A quadcopter's four arms are clamped from above by this plate, which is also the deck for its electronics; 400 are needed a year. From the craft's centre, with y toward the tail, the arms lie under it at 41.7° to the x axis, each with an M4 screw at 50 mm, a 5 mm spring pin at 70 and an M3 screw at 91; further M3 screws pass on a 30.5 mm square and at (±14, 154), M2 screws on a 20 mm square round (0, 100), cable ties 3.6 mm wide hold a 20 mm wide mount at y = 146 and a 4 mm antenna barrel across y = 182, and an 11.6 mm wire sleeve starts 80 mm out along each arm, 9 mm to its nose or tail side. Each pin pushes with 1.6 kN in the plate's plane, the M4 screws are tightened from below with no access above, and the electronics need air.

The pins decide the thickness. In 2 mm sheet, 1.6 kN on a 5 mm hole is 160 MPa, which aluminium 6061-T6 bears; 1 mm would double it, past the alloy's tensile yield. The sheet is routed, chamfered 0.4 mm on outlines and openings, and anodised.

Four wings reach 97 mm out over the arms. On the nose or tail side the corner of each tip is drawn 17 mm from the arm's middle, because the wire sleeve's far edge lies at 14.8 mm. The front wings taper to 13.7 mm where the sleeve starts, so 1.1 mm of its rounded edge overhangs there. The M4 holes are 5.4 mm for self-clinching nuts, so nobody has to hold a nut.

A 40 mm wide tail runs to y = 186, just past the antenna. Slots of 7 x 3.2 mm take the cable ties. Two 50 x 12 mm vents at the waist, one of 30 x 12 mm at the boards' tail edge and an 18 mm hole under the transmitter let air through and save mass.

The model, in CadQuery:

```python
"""Centre plate."""

import math
import cadquery as cq

MOTOR_X, MOTOR_Y = 241, 215
ARM_ANGLE = math.degrees(math.atan2(MOTOR_Y, MOTOR_X))
ROTORS = {"front left": (1, -1, 1, -5), "front right": (-1, -1, -1, 65), "rear right": (-1, 1, 1, -5), "rear left": (1, 1, -1, 65)}
QUARTERS = [rotor[:2] for rotor in ROTORS.values()]
SIDES = (1, -1)
CENTRE_T = 2
M2_CLEAR = 2.2
M3_CLEAR = 3.2
ROOT_NUT = (7.9, 2, 5.4, 0.9)
EDGE_BREAK = 0.4
TAIL_POST = (14, 154)
ROOT_SCREW, CORNER_POST = 50, 91
ROOT_PIN = 70
PIN_D = 5
WING_W, WING_REACH = 17, 97
SLEEVE_SEAT = 17  # the centre plate's wings widen under it
DECK_END = 186
CENTRE_TAIL, CENTRE_WINGS = [(59, 103, 15), (20, 136, 30), (20, DECK_END, 5)], ((34, 40), (65, 20), None)
WING_CORNER, CENTRE_HOLE = 5.5, 10
DECK_VENT_Y, DECK_VENT = 58, (30, 12)
WAIST_VENT_X, WAIST_VENT, VTX_VENT = 52, (50, 12), 18  # on either side of the boards and under the transmitter
STACK = 30.5
TIE_SLOT = (7, 3.2)
TIE_PLAY = 0.2
VTX_Y = 100
VTX_HOLES = 20
MOUNT_W = 20
LEAD_TIE_Y = 146
WHISKER_Y = 182
BARREL_D = 4
ANTENNA_TIE_X = 12


def polar(radius, angle):
    return radius * math.cos(math.radians(angle)), radius * math.sin(math.radians(angle))


def on_arm(along, across=0, sx=1, sy=1):
    """The craft's x and y of a place on the arm in that quarter."""
    (ux, uy), (vx, vy) = polar(along, ARM_ANGLE), polar(across, ARM_ANGLE + 90)
    return sx * (ux + vx), sy * (uy + vy)


def pair(x, y):
    return [(side * x, y) for side in SIDES]


def four(x, y):
    return [(sx * x, sy * y) for sx, sy in QUARTERS]


def both_halves(half):
    return [*half, *[(-x, y, radius) for x, y, radius in reversed(half) if x]]


def outline(corners):
    """A closed profile through corners (x, y, radius), each rounded to its radius."""
    points, turns = [cq.Vector(x, y) for x, y, _ in corners], []
    for k, (_, _, radius) in enumerate(corners):
        here = points[k]
        back, ahead = (points[k - 1] - here).normalized(), (points[(k + 1) % len(points)] - here).normalized()
        half = math.acos(max(-1, back.dot(ahead))) / 2
        run = radius / math.tan(half)
        crown = here + (back + ahead).normalized() * (radius / math.sin(half) - radius)
        turns.append((here + back * run, crown, here + ahead * run))
    last = turns[-1][2]
    profile = cq.Workplane("XY").moveTo(last.x, last.y)
    for start, crown, end in turns:
        profile = profile.lineTo(start.x, start.y).threePointArc(crown, end)
    return profile.close()


CORNER_POSTS, ROOT_PINS, ROOT_SCREWS = (four(*on_arm(along)) for along in (CORNER_POST, ROOT_PIN, ROOT_SCREW))
STACK_SCREWS = four(STACK / 2, STACK / 2)
VTX_SCREWS = [(x, VTX_Y + y) for x, y in four(VTX_HOLES / 2, VTX_HOLES / 2)]
TIE_SLOT_OFFSET = TIE_SLOT[1] / 2 - TIE_PLAY


def winged(nose, wings, tail, seat=WING_W / 2):
    """The outline of a plate with the four wings that clamp the arm roots. seat: how far their tips reach toward nose and tail from the arm's middle."""

    def wing(sy, inner, outer):
        def leaves(root, across):
            return [(*on_arm((root[0] - on_arm(0, across)[0]) / on_arm(1)[0], across, 1, sy), root[1])] if root else []

        tip = [(*on_arm(WING_REACH, across, 1, sy), WING_CORNER) for across in (seat, -WING_W / 2)]
        return [*leaves(inner, WING_W / 2), *tip, *leaves(outer, -WING_W / 2)]

    ahead, waist, behind = wings
    return outline(both_halves([*nose, *wing(-1, ahead, waist), *reversed(wing(1, behind, waist)), *tail]))


plate = (
    winged([], CENTRE_WINGS, CENTRE_TAIL, SLEEVE_SEAT)
    .pushPoints([(0, 0)])
    .circle(CENTRE_HOLE / 2)
    .pushPoints([(0, VTX_Y)])
    .circle(VTX_VENT / 2)
    .pushPoints(pair(WAIST_VENT_X, 0))
    .slot2D(*WAIST_VENT, angle=90)
    .pushPoints([(0, DECK_VENT_Y)])
    .slot2D(*DECK_VENT, angle=90)
    .pushPoints(pair(MOUNT_W / 2 + TIE_SLOT_OFFSET, LEAD_TIE_Y))
    .slot2D(*TIE_SLOT, angle=90)
    .pushPoints(pair(ANTENNA_TIE_X, WHISKER_Y - BARREL_D / 2 - TIE_SLOT_OFFSET))
    .slot2D(*TIE_SLOT)
    .extrude(CENTRE_T)
    .faces("|Z")
    .edges()
    .chamfer(EDGE_BREAK)
)

result = (
    plate.faces(">Z")
    .workplane(origin=(0, 0, 0))
    .pushPoints([*CORNER_POSTS, *STACK_SCREWS, *pair(*TAIL_POST)])
    .hole(M3_CLEAR)
    .pushPoints(ROOT_SCREWS)
    .hole(ROOT_NUT[2])
    .pushPoints(ROOT_PINS)
    .hole(PIN_D)
    .pushPoints(VTX_SCREWS)
    .hole(M2_CLEAR)
)
```
